On each side of a sewer crawler a row of five greased gears has to be closed against water outside and gas at 0.83 bar inside. The closing part lies in a pocket 287.3 x 69.8 mm with 12 mm corners, between 40 and 45 mm from the robot's centre plane. It carries three axles, 110 mm apart, the middle one 2.5 mm lower and at the pocket's mid-length; the end ones lie 1.25 mm above its mid-height. Each has a 15 x 28 x 7 bearing from 41.5 to 48.5 and a 15 x 24 x 7 shaft seal from 49.3 to 56.3, which crews change with only the wheel off. Wheel hubs begin at 57.3, but the middle wheel reaches in to 49.5 round a hollow 35 mm wide, and 30 beyond 52.5. Two 8 mm idler pins, halfway between the axles, reach out to 42.5 and need support. The gear case opens in the pocket's floor, with a radius of 29.5 mm round each axle and pin and 10 mm fillets at the waists between them. An end wheel's bump of 150 N acts at 78; its inner bearing is at 29. 400 a year.

An end wheel's bump loads the outer bearing with 150 x (78 - 29) / 16 = 460 N, so the cover is also a bearing carrier. I mill it in one piece from 6061-T6.

The plate is 5 mm thick and fills its pocket flush. Bearing and seal need more depth, so three bosses stand out to 56.8, half a millimetre short of the hubs. They step from 33.5 to 28 mm across, to stay clear inside the middle wheel's hollow. The bearing goes in from inside and the seal from outside, with a 0.8 mm web between them. A worn seal therefore comes out without opening the gears.

Blind holes 3 mm deep hold the idler pins' outer ends. An O-ring groove follows the gear case on the inner face. Gas pushes with at most 1.5 kN, about 120 N on each of twelve countersunk M3 screws outside the seal.

Two M4 threads, also outside it, jack the tight-fitting plate off. A plugged M3 hole lets grease in.

CAD program (CadQuery, mm):

```python
"""Side plate, laid flat: x runs along the robot, y up, and z outward from its centre plane.
Names in _Y are therefore places along z, and names in _Z places along y, where the end axles lie at 65."""

import cadquery as cq

CLEAR = {1.6: 1.8, 2: 2.4, 2.5: 2.9, 3: 3.4, 4: 4.5, 5: 5.5, 6: 6.6}
SUNK_HEAD = 2.24  # ISO 10642: head diameter over thread diameter
GROOVES = {1: (1.6, 0.78), 1.5: (2, 1.15), 2: (2.7, 1.5)}  # O-ring cord: groove width, depth
LEAD_IN = 0.4
PRESS = 0.02
AXLE_PITCH, AXLE_Z, MID_AXLE_Z = 110, 65, 62.5
BODY_W = 90
SIDE_Y = BODY_W / 2
IDLER_Z = (AXLE_Z + MID_AXLE_Z) / 2
AXLES = [(-AXLE_PITCH, AXLE_Z), (0, MID_AXLE_Z), (AXLE_PITCH, AXLE_Z)]
IDLERS = [(-AXLE_PITCH / 2, IDLER_Z), (AXLE_PITCH / 2, IDLER_Z)]
CASE_R, CASE_WAIST, CASE_SEAL_OFF = 29.5, 10, 2
PLATE_Y = 40
PLATE_L = 287
PLATE_Z = (29, 98.5)
PLATE_R = 12
PLATE_SCREWS = [(way * x, z) for way in (-1, 1) for x in (AXLE_PITCH / 4, 3 * AXLE_PITCH / 4, 135) for z in (35.5, 92)]
GREASE_PLUG = (-60.5, 90)
JACK_THREADS = [(-91, 33.5), (74.5, 95)]  # M4, plugged, outside the seal: they push the side plate off
AXLE_BEARING = (15, 28, 7)
AXLE_SEAL = (15, 24, 7)
AXLE_BEARING_Y = 41.5
AXLE_SEAL_Y = 56.3
SEAL_WEB_D = 21
BOSSES = [(33.5, 51.5), (28, 56.8)]  # diameter and top of the steps round bearing and seal
IDLER_PIN = (8, 16)


def turned(*corners):
    """A closed outline of (r, z), revolved about z."""
    return cq.Workplane("XZ").polyline(corners).close().revolve(360, (0, 0), (0, 1))


def gear_case(grow, depth):
    """Round each of the five gears, with a waist between them."""
    gear = cq.Workplane("XY", origin=(0, 0, PLATE_Y)).circle(CASE_R + grow).extrude(depth)
    first, *others = AXLES + IDLERS
    case = gear.translate((*first, 0))
    for x, y in others:
        case = case.union(gear.translate((x, y, 0)))
    return (
        case.edges("|Z")
        .filter(lambda e: abs(e.Center().y - IDLER_Z) > 5)
        .fillet(CASE_WAIST - grow)
    )


outer_face = cq.Workplane("XY", origin=(0, 0, SIDE_Y))

plate = (
    cq.Workplane("XY", origin=(0, sum(PLATE_Z) / 2, PLATE_Y))
    .rect(PLATE_L, PLATE_Z[1] - PLATE_Z[0])
    .extrude(SIDE_Y - PLATE_Y)
    .edges("|Z")
    .fillet(PLATE_R)
)
for d, top in BOSSES:
    plate = plate.copyWorkplane(outer_face).pushPoints(AXLES).circle(d / 2).extrude(top - SIDE_Y)

# O-ring groove round the gear case
width, depth = GROOVES[1.5]
groove = gear_case(CASE_SEAL_OFF + width / 2, depth).cut(gear_case(CASE_SEAL_OFF - width / 2, depth))
plate = plate.cut(groove)

# Bearing seat from below, seal seat from above, and the web between them
shoulder = AXLE_BEARING_Y + AXLE_BEARING[2]
bearing_r = (AXLE_BEARING[1] - PRESS) / 2
seal_r = AXLE_SEAL[1] / 2
seal_floor = AXLE_SEAL_Y - AXLE_SEAL[2]
boss_top = BOSSES[1][1]
axle_bore = turned(
    (0, PLATE_Y),
    (bearing_r + LEAD_IN, PLATE_Y),
    (bearing_r, PLATE_Y + LEAD_IN),
    (bearing_r, shoulder),
    (SEAL_WEB_D / 2, shoulder),
    (SEAL_WEB_D / 2, seal_floor),
    (seal_r, seal_floor),
    (seal_r, boss_top - LEAD_IN),
    (seal_r + LEAD_IN, boss_top),
    (0, boss_top),
)
for x, y in AXLES:
    plate = plate.cut(axle_bore.translate((x, y, 0)))

# Blind seats for the idler pins
pin_r = (IDLER_PIN[0] + 0.04) / 2
pin_seat = turned(
    (0, PLATE_Y),
    (pin_r + LEAD_IN, PLATE_Y),
    (pin_r, PLATE_Y + LEAD_IN),
    (pin_r, PLATE_Y + 3),
    (0, PLATE_Y + 3),
)
for x, y in IDLERS:
    plate = plate.cut(pin_seat.translate((x, y, 0)))

# Screws, jack threads and grease plug
plate = plate.copyWorkplane(outer_face).pushPoints(PLATE_SCREWS).cskHole(CLEAR[3], SUNK_HEAD * 3, 90)
plate = plate.copyWorkplane(outer_face).pushPoints(JACK_THREADS).hole(4)
plate = plate.copyWorkplane(outer_face).pushPoints([GREASE_PLUG]).cskHole(3, SUNK_HEAD * 3, 90)

result = plate
```
